- The front of a wall-mounted control panel for ventilation; the occupant reads and presses it.
- Datum: the wall's face, at the panel's centre; y up, z off the wall.
- Base: 81.4 × 90.4 mm, up to z 5. Two catches, 6 mm wide, stand at its top and bottom edges; their noses reach y ±46.05 at z 11.6 and end at z 13.6.
- Board: top face at z 8.4; screw heads 5.5 mm across at (±33, ±37).
- Display: 68 × 50 × 3.5 mm, centred at y 2, front at z 18. The picture is 2.8 in across, 4:3.
- Four keys, 5 mm across, at x ±6.85 and ±20.55, y −31, ending at z 21. Their 6.4 mm skirts end at z 17.6.
- Comes off by hand. Dry room.
- 4,000 a year.

A visible shell with windows and bosses is an injection moulding; I choose white ABS with 2 mm walls and 1° of draft.

It is 86 × 95 mm and runs from z 4 to 20. That hides the base's edge, puts the inside face at z 18 for the display to be glued to, and leaves the keys 1 mm proud. The skirts keep 0.4 mm under the front, so the keys cannot fall out.

The screen opening is 58 × 44 mm and flares outwards by 3°. The picture is 56.9 × 42.7 mm: an opening of 57 mm would leave only 0.05 mm at each side, and a display cannot be glued that truly; 58 mm leaves 0.55 mm. The key holes are 5.4 mm.

Slots 8 × 2 mm in the upper and lower walls take the catches; each needs a slide in the mould. Four hollow bosses stand on the board round the screw heads, so a push on the front goes through the board into the base and not into the catches.

The cover comes off by hand only if the base's noses slope underneath. They are flat there and reach 0.7 mm into the walls, so a pull locks them, and a finger does not enter a 2 mm slot. I therefore ask the base's designer to change the undersides to a 45° slope that starts at the catch's stem, at y ±45.15, z 11.4. No flat may stay there: the cover has 0.15 mm of play round the screw heads, and its wall would lock on it. A pull then pushes the catches in, and they still hold by 0.5 mm; the cover's slots suit the sloped noses too.

The part in CadQuery (millimetres):

```python
"""Panel cover."""

import cadquery as cq

BOARD_T = 1.6
BOARD_INSET = 5
PANEL_W, PANEL_H, PANEL_T, PANEL_SEAM = 86, 95, 20, 4
SCREEN_W = 58
SCREEN_H = 44
SCREEN_Y = 2
KEY_D = 5
KEYS = [(13.7 * (i - 1.5), -31) for i in range(4)]
WALL = 2
BOARD_Z = 6.8
PANEL_BOARD = (76, 84)
CATCH_W = 6
CATCH_Z = 11.6
PANEL_SLOTS = [(CATCH_W + 2, CATCH_Z - 0.1)]


def board_holes(size):
    return [(sx * (size[0] / 2 - BOARD_INSET), sy * (size[1] / 2 - BOARD_INSET)) for sx in (-1, 1) for sy in (-1, 1)]


def drafted(z, w, h, r, depth, at=(0, 0), draft=1):
    """A rounded block that narrows from z over depth."""
    outline = cq.Sketch().rect(w, h).vertices().fillet(r)
    return (
        cq.Workplane("XY", origin=(at[0], at[1], z))
        .placeSketch(outline)
        .extrude(depth, taper=draft)
    )


def case_cover(form, board, slots):
    """A shell with four bosses, and slots (length, z) through its upper and lower walls."""
    boss_z = BOARD_Z + BOARD_T
    boss_h = PANEL_T - WALL / 2 - boss_z
    places = cq.Workplane("XY", origin=(0, 0, boss_z)).pushPoints(board_holes(board))
    bosses = places.circle(4.1).extrude(boss_h, taper=-0.5)
    bores = places.circle(2.9).extrude(boss_h, taper=0.5)

    cover = form(0).cut(form(WALL)).union(bosses.cut(bores))
    for length, z in slots:
        cover = cover.cut(
            cq.Workplane("XY", origin=(0, 0, z)).box(length, 2 * PANEL_H, 2, centered=(True, True, False))
        )
    return cover


def panel_form(inset):
    return (
        drafted(PANEL_SEAM, PANEL_W - 2 * inset, PANEL_H - 2 * inset, 5 - inset, PANEL_T - PANEL_SEAM - inset)
        .faces(">Z")
        .edges()
        .fillet(3 - inset)
    )


screen = drafted(PANEL_T - WALL, SCREEN_W, SCREEN_H, 0.5, WALL, (0, SCREEN_Y), -3)
keys = (
    cq.Workplane("XY", origin=(0, 0, PANEL_T))
    .pushPoints(KEYS)
    .circle((KEY_D + 0.4) / 2)
    .extrude(4, both=True)
)

result = case_cover(panel_form, PANEL_BOARD, PANEL_SLOTS).cut(screen).cut(keys)
```
